A toy quadcopter's 17 g cell (42 x 25 x 8 mm) rests on this belly door, which the user opens by fingernail and swings down 90°. With y toward the tail from the aircraft's centre and z up from the floor, the opening is 26 wide from y = −18.5 to 30.45 in a domed belly, whose skin lies at z = 58 in the middle and rises along the centre line to about 61 at y = −24 and 62 at the hinge; the hinge cradles are 3 mm bores on the axis y = 27.4, z = 62.9, ending at x = ±15.45 and open at the top until the frame above is fitted, and the cell's underside belongs at z = 62.8 from y = −18.5 on. At the front, a notch 10.8 wide runs on to y = −24, where a ledge at z = 63.3 can hold a catch over a fingertip's scoop, 10.6 wide, that reaches y = −28.5 and z = 62.4, with a fixed frame overhead at z = 73.5; 100,000 doors are needed a year.

The catch has to spring many times in a short space, so its shape matters more than anything else here. A straight leg from the door up to the ledge would be under 5 mm long; at 1.4 mm thick it would strain by over 7% to clear a 0.9 mm catch. I fold it into a U that rises to 0.4 mm below the frame. Both legs then bend, and the strain falls below 1%, which ABS stands. The frame also stops it from being pushed up too far. A 1 mm lip below the barb takes the fingernail.

The door is one injection moulding with a 0.9 mm skin that continues the belly, and 0.3 mm of gap at its sides. Two ribs carry the cell at its height and run into the hinge's knuckles. The 2.8 mm hinge pegs are moulded on, so there is no pin to fit. One slide forms the space between barb and lip.

CAD program (CadQuery, mm):

```python
"""Battery door."""

import math
import cadquery as cq

ROTOR_PITCH = 160
REACH = ROTOR_PITCH / math.sqrt(2)  # from the centre to a rotor
SEAM = 75  # where the shells meet, above the floor
WALL = 0.9
DRAFT = 1
HEAD_R, HEAD_DROP = 15, 8
NOSE, FLANK = 35.5, 27
TAIL = 37
ARM_RIM = [(60, 12.6), (78, 10), (92, 9), (99, 10), (103, 11.6), (107, 13.7), (REACH, HEAD_R), (119, 13.7)]
ROOT_RIMS = {"nose": (NOSE, (30.5, 19.3), (41, 15.5)), "tail": (TAIL, (42, 15.8)), "flank": (FLANK, (32, 16.6))}
KEEL = [(0, 17), (25, 17), (50, 13.7), (70, 10.7), (90, 8.6), (102, HEAD_DROP), (130, HEAD_DROP)]
TOP_FULLNESS = [(45, 2.2), (85, 2.3), (103, 3.2), (130, 3.2)]  # 2 is an ellipse, more is squarer
SIDE_FULLNESS = [(0, 2.2), (85, 2.2), (103, 3.2), (130, 3.2)]
WAIST_FULLNESS = 1.3
STATIONS = [*range(0, 85, 6), 89, 93, 96, 99, 102, 105, 108, 110.5, REACH]
CELL_Y = -18.5
CELL_Z = 62.8
BAY_X = 13
BAY_FLOOR = 57
DOOR_GAP = 0.25
HINGE_Y, HINGE_Z, HINGE_R, HINGE_X = 27.4, 62.9, 1.4, 15.2
BED_X, BED_T = 10.4, 0.9  # the ribs that the cell lies on
LEDGE_Y, LATCH_BACK = -24, CELL_Y - 0.4  # the latch stands in a notch of the bay's front wall
LATCH_W, LATCH_T, LATCH_LEDGE, LATCH_CATCH, LATCH_ROOT, LATCH_TIP, LATCH_LIP = 10, 1.4, 63.3, 0.9, 60.8, 59, 1
OVERTRAVEL = 0.4
MOUNT_Z = 73.5


def slope(degrees):
    return math.tan(math.radians(degrees))


def smooth(rows, x, level=False):
    """The value at x on a curve through rows (x, value) that never overshoots them."""
    x = min(max(x, rows[0][0]), rows[-1][0])
    rates = [(b[1] - a[1]) / (b[0] - a[0]) for a, b in zip(rows, rows[1:])]
    slopes = [0 if level else rates[0], *(2 * p * q / (p + q) if p * q > 0 else 0 for p, q in zip(rates, rates[1:])), rates[-1]]
    k = min(sum(row[0] <= x for row in rows), len(rows) - 1) - 1
    (x0, a), (x1, b) = rows[k], rows[k + 1]
    t = (x - x0) / (x1 - x0)
    return a + (b - a) * t * t * (3 - 2 * t) + (x1 - x0) * t * (1 - t) * ((1 - t) * slopes[k] - t * slopes[k + 1])


def block(xs, ys, start, end, draft=0.5):
    """A rib or block along z that spans xs and ys at its end, and widens toward its start."""
    grow = abs(end - start) * slope(draft)
    (x0, x1), (y0, y1) = sorted(xs), sorted(ys)
    wires = [
        cq.Wire.makePolygon([(x0 - g, y0 - g, z), (x1 + g, y0 - g, z), (x1 + g, y1 + g, z), (x0 - g, y1 + g, z)], close=True)
        for z, g in ((start, grow), (end, 0))
    ]
    return cq.Solid.makeLoft(wires, True)


def skin_section(side, station, wall):
    """Half a section of an arm, from its spine to the seam on that side, as (along, across, height) points.
    The contours are hyperbolas about the centre, so that each arm flows into its neighbours without a crease."""
    crotch, *root = ROOT_RIMS[side]
    rim = [(crotch / math.sqrt(2),) * 2, *root, *ARM_RIM]
    spread = [(a * a - b * b, a * b) for a, b in rim]
    width = lambda p: smooth(spread, abs(p), level=True)
    p = smooth([(a, a * a - b * b) for a, b in rim], station + rim[0][0] * max(1 - station / 80, 0) ** 2)
    edge = complex(p, 2 * width(p)) ** 0.5
    outward = 1j if station == REACH else (1j - (width(p + 1) - width(p - 1))) * edge.conjugate()
    span = edge - wall * outward / abs(outward) - station

    def point(k, level=False):
        t = 1 - (1 - k) ** smooth(SIDE_FULLNESS, station)
        spot = station + (edge - station) * t
        square, far = spot * spot, abs(spot)
        along = math.sqrt(abs(square.real))
        share = 0 if level else 1 if k == 1 else min(square.imag / 2 / width(square.real), 1)
        high = smooth(KEEL, far, level=True)
        high -= wall * math.hypot(1, smooth(KEEL, far + 1, level=True) - high)
        high *= (1 - abs(share) ** smooth([(12, WAIST_FULLNESS), *TOP_FULLNESS], along)) ** (1 / smooth(SIDE_FULLNESS, along))
        spot = station + span * t * (1 - slope(DRAFT) * high / abs(span))
        return spot.real, spot.imag, high

    return point


def skin(wall=0):
    """The solid below the seam, or what lies a wall's thickness inside it."""
    faces, steps, tiny = [], 10, 0.002
    for end, sign in (("nose", -1), ("tail", 1)):
        def placed(along, across, high):
            return cq.Vector((along - across) / math.sqrt(2), sign * (along + across) / math.sqrt(2), SEAM - high)

        sections = []
        for station in STATIONS:
            halves = []
            for side, hand in ((end, 1), ("flank", -1)):
                point = skin_section(side, station, wall)
                at = lambda *k: placed(*(v * s for v, s in zip(point(*k), (1, hand, 1))))
                ways = [(at(tiny, True) - at(0, True)) * (1 / (tiny * steps)), (at(1) - at(1 - 10 * tiny)) * (1 / (10 * tiny * steps))]
                spots = [at(k / steps) for k in range(steps + 1)]
                if hand > 0:
                    spots, ways = spots[::-1], [way * -1 for way in ways[::-1]]
                halves.append(cq.Edge.makeSpline(spots, ways, parameters=list(range(steps + 1)), scale=False))
            sections.append(halves)
        arm = cq.Solid.makeLoft([cq.Wire.assembleEdges(halves) for halves in sections]).Faces()

        # the round head at the arm's end
        curve, hub = sections[-1][1], placed(REACH, 0, 0)
        profile = cq.Wire.assembleEdges([curve, cq.Edge.makeLine(curve.endPoint(), hub), cq.Edge.makeLine(hub, curve.startPoint())])
        head = cq.Solid.revolve(profile, [], 180.0, hub, hub + cq.Vector(0, 0, sign))
        arm = [*arm, *(face for face in head.Faces() if face.geomType() != "PLANE")]
        faces += [*arm, *(face.mirror("YZ") for face in arm)]
    dome = cq.Shell.makeShell(faces)
    rim = [edge for edge in dome.Edges() if all(abs(edge.positionAt(t).z - SEAM) < 1e-4 for t in (0, 0.5, 1))]
    lid = cq.Face.makeFromWires(cq.Wire.assembleEdges(rim))
    return cq.Solid.makeSolid(cq.Shell.makeShell([*dome.Faces(), lid]))


def latch_taper():
    """The latch's drafted sides."""
    return block((-LATCH_W / 2 + 0.15, LATCH_W / 2 - 0.15), (LEDGE_Y - 30, 0), BAY_FLOOR - 1, MOUNT_Z)


def latch_profile():
    """The door's U-shaped spring latch as (y, z) corners: up its back leg, down to the barb and the lip for a fingernail, and back inside."""
    top, face, back, t = MOUNT_Z - OVERTRAVEL, LEDGE_Y + 0.3, LATCH_BACK, LATCH_T
    barb, hook, lip = LATCH_LEDGE + 0.05, LEDGE_Y - LATCH_CATCH, LATCH_TIP + 1
    outside = [(back, LATCH_ROOT), (back - 0.12, top), (back - 2 * t - 1, top), (face, barb + 3.2), (hook, barb + 0.4), (hook, barb), (face, barb), (face, lip + 0.1), (face - LATCH_LIP, lip), (face - LATCH_LIP, LATCH_TIP)]
    return [*outside, (face + t - 0.3, LATCH_TIP), (face + t, barb + 3), (back - t - 1.15, top - t), (back - t - 0.1, top - t), (back - t, LATCH_ROOT)]


half, rear, knuckle, foot = BAY_X - DOOR_GAP, HINGE_Y + HINGE_R + 0.6, HINGE_Z + HINGE_R + 0.2, LATCH_W / 2 + 0.1

room = cq.Workplane(obj=skin(WALL))
for side in (1, -1):  # the cell's bed, which runs into the hinge's knuckles
    room = room.cut(block((side * BED_X, side * (BED_X + BED_T)), (CELL_Y + 1.5, HINGE_Y), BAY_FLOOR, CELL_Z))
    room = room.cut(block((side * (BED_X - 0.1), side * (half + 1)), (HINGE_Y - HINGE_R - 0.6, rear + 1), BAY_FLOOR, knuckle))
room = room.cut(block((-half, half), (rear - 1.2, rear + 1), BAY_FLOOR, knuckle))
room = room.cut(block((-foot - 0.2, foot + 0.2), (LEDGE_Y, CELL_Y + 2), BAY_FLOOR, LATCH_ROOT + 0.4))  # the latch's foot

upper, lower = (block((0.1 - half, half - 0.1), (CELL_Y + DOOR_GAP + 0.1, rear - 0.1), HINGE_Z, HINGE_Z + way * 11) for way in (1, -1))
outline = (
    cq.Workplane(obj=upper)
    .union(lower)
    .union(block((-foot, foot), (LATCH_BACK - LATCH_T + 0.05, CELL_Y + 1), BAY_FLOOR, HINGE_Z - 1, 0))
)

latch = (
    cq.Workplane("YZ", origin=(-LATCH_W, 0, 0))
    .polyline(latch_profile())
    .close()
    .extrude(2 * LATCH_W)
    .intersect(latch_taper())
)

door = cq.Workplane(obj=skin()).intersect(outline).cut(room).union(latch)
for side in (1, -1):
    pin = cq.Workplane("YZ", origin=(side * (half - 0.5), HINGE_Y, HINGE_Z)).circle(HINGE_R).extrude(side * (HINGE_X - half + 0.5))
    door = door.union(pin)

result = door
```
